This pot melts hot glue at 200 °C and feeds it to an upright coating roller; 60 are needed a year. From the roller's axis, x runs with the tape and y away from it; heights count from the tape's lower edge. The roller is 30 mm across above −4; its spiral pumping foot, 26 mm, reaches −20.5, and its tip runs in a 16 mm bush at −30.5 to −24.5. Two 8 mm metering gates stand 19.2 mm out, at 128° and 178° from x. The tape passes at y −15. The panel, above 0, keeps 18.3 mm from the axis, its edge at 30° to the tape. A knife reaches y −4 at x −27. A 30 mm feed roller turns at x −85.3, y 0. The lid lies at 53, the carrier at −33.3. The pot holds 125 ml, none above the tape's lower edge at rest, and takes three 8 × 80 mm heaters, two 4 × 30 mm temperature probes and two M4 thermal cut-outs. It must clean easily.

Heat must reach all the glue, so pot and heater bores are one block of 6061, which conducts far better than steel. At 60 a year it is milled, then coated with PTFE so that cold glue peels off.

The sump floor is at −29 mm and the fill line at −5, below the tape. Melt enters at the spiral, rises in a 13 mm wide riser between the gates, and overflows a weir back into the sump. A gutter round the roller, just below the rim, catches what runs off.

The roller's bore steps from 31.2 mm to 26.3 mm at the spiral. That leaves 0.15 mm all round, so the spiral pumps instead of stirring. Below the rim the block reaches under the panel; above it, the walls stay behind the panel's edge. A round relief clears the knife by 2 mm.

The sump's inner corners have radii of 8.5 mm or more, because the cutter reaches 82 mm down. One drilling joins sump to spiral and takes the drain plug.

CAD program (CadQuery, mm):

```python
"""Glue pot.

u and v run as the brief's x and y, but from another origin: the roller's axis is at GLUE, (-60.7, 44), and the tape's lower edge at z 55.
"""

import math
import cadquery as cq

UP = (0, 0, 1)
DOWN = (0, 0, -1)
MINUS_V = (0, -1, 0)


def polar(radius, angle, z=None, about=(0, 0)):
    u, v = about[0] + radius * math.cos(math.radians(angle)), about[1] + radius * math.sin(math.radians(angle))
    return (u, v) if z is None else (u, v, z)


def at_height(z, *points):
    return [(u, v, z) for u, v in points]


PITCH = {2: 0.4, 3: 0.5, 4: 0.7, 5: 0.8, 6: 1, 8: 1.25, 10: 1.5, 12: 1.75}
DRILL_POINT, JIG_POINT = 140, 118
TAPE_FLOOR = 55
BASE_Z = 26
MODULE = 1.5
FIRST_TEETH = 64
ROLLER_TEETH = 36
ROLLER_V = 44  # glue and feed roller
GLUE = (-math.sqrt((MODULE * (FIRST_TEETH + ROLLER_TEETH) / 2) ** 2 - ROLLER_V**2), ROLLER_V)
FEED = (-146, ROLLER_V)
INFEED_ANGLE = 30  # the least angle between tape line and panel edge
PANEL_AT = 90 - INFEED_ANGLE
KNIFE_U = -88


def by_roller(along, toward, radius=0):
    """A corner, from the glue roller's axis: along the panel's edge at the least infeed angle, and toward the panel."""
    return (*polar(along, PANEL_AT + 90, about=polar(toward, PANEL_AT, about=GLUE)), radius)


ROLLER_D = 30
GLUE_BUSH = (16, 6)
BUSH_Z = 24.5
SPIRAL_D = (19, 26)
POT_SCREW = (8, 8)
CARRIER_THICK, WAVE_GAP = 3, 0.7
POT_Z, POT_TOP, LID_THICK = BASE_Z - POT_SCREW[1] + WAVE_GAP + CARRIER_THICK, 108, 3
SUMP_Z, GUTTER_Z, RIM_Z = 26, 50.5, TAPE_FLOOR - 0.5  # filled to 50: 125 ml
POT_U, POT_V, POT_BACK, TRAY_BACK, TOWER_END = -198, 38.5, 14.5, 35, 30.5  # above the rim, pot and roller stand at least 3.3 behind the panel's edge
GUTTER, GUTTER_R, GUTTER_WALL = (GLUE[0] + 2.5, GLUE[1] - 1.5), 17.3, 2.7
GUTTER_LINK, WAY_WIDTH = [(GLUE[0] + 7, GLUE[1] + 10), (GLUE[0] + 4, GLUE[1] + 26)], 13
RISER_AT, RISER_R, RISER_Z, WEIR_R, WEIR_Z = 153, (10, 20), 44, 33, 102
POT_END, ROOM_END, ROOM_CORNER, DRAIN_CORNER = by_roller(153, POT_BACK, 4), by_roller(142, POT_BACK - 4, 9), by_roller(TOWER_END, -4, 9), by_roller(31, TRAY_BACK, 8.5)
POT_FRONT = [POT_END, (POT_U, POT_END[1], 4), (POT_U, 66, 6), (-124, 66, 21), (-124, POT_V, 6)]
TRAY_END = [by_roller(102, TRAY_BACK, 6), by_roller(115, POT_BACK, 8.5)]
POT_WALL = [*POT_FRONT, (GLUE[0], POT_V), by_roller(10, 5), by_roller(10, POT_BACK)]
POT_FOOT = [*POT_FRONT, (GUTTER[0], POT_V), polar(GUTTER_R + GUTTER_WALL, 15, about=GUTTER), (GLUE[0] + 10, DRAIN_CORNER[1], 3), DRAIN_CORNER, *TRAY_END]
POT_ROOM = [ROOM_END, (POT_U + 6, ROOM_END[1], 9), (POT_U + 6, 83, 9), (-140, 83, 9), (-110, ROOM_CORNER[1], 9), ROOM_CORNER, by_roller(TOWER_END, POT_BACK, 3),
            by_roller(5, POT_BACK, 8.5), by_roller(5, TRAY_BACK - 3, 8.5), by_roller(100, TRAY_BACK - 3, 9), by_roller(110, POT_BACK - 4, 9)]
DRAIN, INLET_R = (GLUE[0], DRAIN_CORNER[1], 32.5), 11.5  # one drilling opens the sump to the spiral and takes the drain plug
BLADE_RELIEF = ((KNIFE_U - 1, 33.5), 8.5)
GATE_D = 8
GATE_Z = 45
GATE_ANGLES = (128, 178)
GATES = [polar(ROLLER_D / 2 + GATE_D / 2 + 0.2, a, about=GLUE) for a in GATE_ANGLES]
HEATERS, HEATER_SIZE = [(-174.5, 75), (-151.5, 75), (-103.5, 47)], (8, 80, 4.6)  # two melt, one keeps gates and roller hot; across, length, sleeve
PROBES, PROBE_SIZE = [(-193, 77), (-88, 47.5)], (4, 30, 3.2)
CUT_OUTS = [(-163, 75.5), (-114.5, 48)]
LID_TOP = POT_TOP + LID_THICK
HOOD_HEIGHT = 19
POT_TERMINALS_AT = 47
POT_TERMINALS = polar(28.5, POT_TERMINALS_AT, about=FEED)
# screws: d, length, way, seats under the heads
CARRIER_SCREWS = (4, 10, UP, at_height(POT_Z - CARRIER_THICK, (-188, 74), (-139, 72), (-116, 47)))
LID_SCREW = (4, 10, DOWN, [(-192, 128, LID_TOP)])
HOOD_SCREWS = (4, 30, DOWN, at_height(LID_TOP + HOOD_HEIGHT, (-183.5, 75.5), (-95, 47)))
POT_TERMINAL_SCREW = (3, 12, DOWN, [(*POT_TERMINALS, LID_TOP + 4)])
LUG_THICK = 0.8
POT_EARTH = (4, 10, DOWN, [(-142.5, 75, LID_TOP + LUG_THICK)])


def level(z):
    return cq.Workplane("XY", origin=(0, 0, z))


def outline(z, corners):
    """A closed outline at height z. A corner's third number rounds it."""
    points, turns = [cq.Vector(c[0], c[1]) for c in corners], []
    for k, corner in enumerate(corners):
        size, here = corner[2] if len(corner) > 2 else 0, points[k]
        if not size:
            turns.append((here, None, here))
            continue
        back, on = (points[k - 1] - here).normalized(), (points[(k + 1) % len(points)] - here).normalized()
        half = back.getAngle(on) / 2
        reach = size / math.tan(half)
        middle = here + (back + on).normalized() * (size / math.sin(half) - size)
        turns.append((here + back * reach, middle, here + on * reach))
    last = turns[0][2]
    path = level(z).moveTo(last.x, last.y)
    for start, middle, end in turns[1:] + turns[:1]:
        if (start - last).Length > 1e-6:
            path = path.lineTo(start.x, start.y)
        if middle is not None:
            path = path.threePointArc((middle.x, middle.y), (end.x, end.y))
        last = end
    return path.close()


def slot(z, start, end):
    """A way with round ends about start and end."""
    du, dv = end[0] - start[0], end[1] - start[1]
    return (
        level(z)
        .moveTo(start[0] + du / 2, start[1] + dv / 2)
        .slot2D(math.hypot(du, dv) + WAY_WIDTH, WAY_WIDTH, math.degrees(math.atan2(dv, du)))
    )


def holes(points, way, profile):
    """Cutters for round holes from the points along way. The profile lists (diameter, depth)."""
    corners = [(0, profile[0][1])] + [(d / 2, depth) for d, depth in profile] + ([(0, profile[-1][1])] if profile[-1][0] else [])
    cutter = cq.Workplane("XZ").polyline(corners).close().revolve(360, (0, 0), (0, 1)).val()
    return cq.Compound.makeCompound([cutter.moved(cq.Plane(origin=p, normal=way).location) for p in points])


def pointed(d, depth, point):
    return [(d, depth), (0, depth + d / 2 / math.tan(math.radians(point / 2)))]


def drilled(points, way, d, depth, point=DRILL_POINT):
    return holes(points, way, [(d, 0), *pointed(d, depth, point)])


def threaded(points, way, d, length, pitch=None, further=0, point=DRILL_POINT):
    """Tapped holes for a thread of that length; further deepens the core hole."""
    pitch = pitch or PITCH[d]
    depth, core = length + 1.5 * pitch + 0.2, round((d - pitch) * 10 + 0.01) / 10
    return holes(points, way, [(d, 0), (d, depth), (core, depth), *pointed(core, max(depth + 1.5 * pitch + 0.3, further), point)])


pot = (
    outline(POT_Z, POT_FOOT)
    .extrude(RIM_Z - POT_Z)
    .union(level(POT_Z).moveTo(*GUTTER).circle(GUTTER_R + GUTTER_WALL).extrude(RIM_Z - POT_Z))
)
pot = (
    pot.edges("|Z")
    .edges(cq.selectors.NearestToPointSelector((GUTTER[0] - GUTTER_R - GUTTER_WALL, POT_V, (POT_Z + RIM_Z) / 2)))
    .fillet(8.5)
)
pot = (
    pot.cut(level(GUTTER_Z).moveTo(*GUTTER).circle(GUTTER_R).extrude(RIM_Z - GUTTER_Z))
    .cut(slot(GUTTER_Z, *GUTTER_LINK).extrude(RIM_Z - GUTTER_Z))
)

wall = (
    outline(RIM_Z, POT_WALL)
    .extrude(POT_TOP - RIM_Z)
    .cut(level(RIM_Z).moveTo(*BLADE_RELIEF[0]).circle(BLADE_RELIEF[1]).extrude(POT_TOP - RIM_Z))
)
pot = pot.union(wall).cut(outline(SUMP_Z, POT_ROOM).extrude(POT_TOP - SUMP_Z))

for z, reach in ((RISER_Z, RISER_R[1]), (WEIR_Z, WEIR_R)):  # the riser, and the weir at its top
    pot = pot.cut(slot(z, *(polar(r, RISER_AT, about=GLUE) for r in (RISER_R[0], reach))).extrude(POT_TOP - z))

steps = [(ROLLER_D + 1.2, POT_TOP, GUTTER_Z), (SPIRAL_D[1] + 0.3, GUTTER_Z, BUSH_Z + GLUE_BUSH[1]), (GLUE_BUSH[0], BUSH_Z + GLUE_BUSH[1], BUSH_Z)]
pot = (
    pot.cut(holes([(*GLUE, POT_TOP)], DOWN, [(d, POT_TOP - z) for d, *ends in steps for z in ends]))
    .cut(holes(at_height(POT_TOP, *GATES), DOWN, [(GATE_D + 0.1, 0), (GATE_D + 0.1, POT_TOP - GATE_Z)]))
    .cut(threaded([DRAIN], MINUS_V, 12, 11, 1.5, DRAIN[1] - GLUE[1] - INLET_R, JIG_POINT))
    .cut(drilled(at_height(POT_TOP, *HEATERS), DOWN, HEATER_SIZE[0], HEATER_SIZE[1]))  # reamed, to pass the heat
    .cut(drilled(at_height(POT_TOP, *PROBES), DOWN, PROBE_SIZE[0] + 0.1, PROBE_SIZE[1]))
    .cut(threaded(at_height(POT_TOP, *CUT_OUTS), DOWN, 4, 6))
)
for d, length, way, seats in (LID_SCREW, HOOD_SCREWS, POT_TERMINAL_SCREW, POT_EARTH, CARRIER_SCREWS):
    pot = pot.cut(threaded(seats, way, d, length))

result = pot
```
